A shaded-pole motor starts only if part of each pole's flux lags. We need the closed electrical turn that causes the lag, one on each of two poles, so 200,000 a year.

The turn encloses one tip of a pole in a steel stack 12 mm thick; take mid-stack as datum, so the faces lie at plus and minus 6 mm. Two passages run straight through the stack, parallel to the shaft and 7.6 mm apart between centres. One is a round hole of 1.6 mm with a 0.8 mm slit toward the rotor; the other is an open notch of the same radius. Both have square punched edges at the faces. The piece carries induced 50 Hz current continuously, beside a winding that may reach 130 C. It must not work loose or rub on the rotor, which spins 1.3 mm inside the centre of the inner passage.

Low resistance matters most, so it is copper, 1.5 mm round wire that nearly fills the 1.6 mm passages. The loop is about 43 mm long and 1.77 mm2 in section: 0.0172 x 43 / 1.77 = 0.42 milliohm.

A closed ring can't be threaded through the stack. It starts as a soft hairpin, pushed through from one side; its ends are then folded together and welded, which leaves no contact resistance to grow with age.

The corners are bent to 1.6 mm on the centre line, about one wire thickness, which soft copper takes without cracking. The cross runs lie with their centres 1.6 mm beyond the faces, so the bends start at the faces and not inside the passages. The inner leg stays 0.55 mm from the rotor.

The part in OpenSCAD (millimetres):

```openscad
/* Shading ring. One shorted turn: a hairpin that is pushed through its slot and seat, folded over and welded shut. */

$fn = 96;
eps = 0.001;

SHEET_T = 0.5;
SHEETS = 24;
STACK = SHEETS * SHEET_T;
FACE = STACK / 2;
SHADE_WIRE = 1.5;
SHADE_BEND = 1.6;
// radius and angle of the two legs: the rotor turns anticlockwise
SHADE_IN = [13.3, 140];
SHADE_OUT = [15.7, 169];

function polar(radius, angle) = radius * [cos(angle), sin(angle)];

SHADE_SPAN = norm(polar(SHADE_OUT[0], SHADE_OUT[1]) - polar(SHADE_IN[0], SHADE_IN[1]));

high = FACE + SHADE_BEND;

module wire(length) {
    cylinder(h = length + 2 * eps, d = SHADE_WIRE, center = true);
}

module bend() {
    rotate([90, 0, 0])
        rotate_extrude(angle = 90)
            translate([SHADE_BEND, 0])
                circle(d = SHADE_WIRE);
}

module ring() {
    translate([SHADE_SPAN / 2, 0, 0]) {
        // legs
        for (side = [-1, 1])
            translate([side * SHADE_SPAN / 2, 0, 0])
                wire(STACK);

        // crossings over the two faces of the stack
        for (side = [-1, 1])
            translate([0, 0, side * high])
                rotate([0, 90, 0])
                    wire(SHADE_SPAN - 2 * SHADE_BEND);

        // corners
        for (mx = [0, 1], mz = [0, 1])
            mirror([mx, 0, 0])
                mirror([0, 0, mz])
                    translate([SHADE_SPAN / 2 - SHADE_BEND, 0, FACE])
                        bend();
    }
}

ring();
```
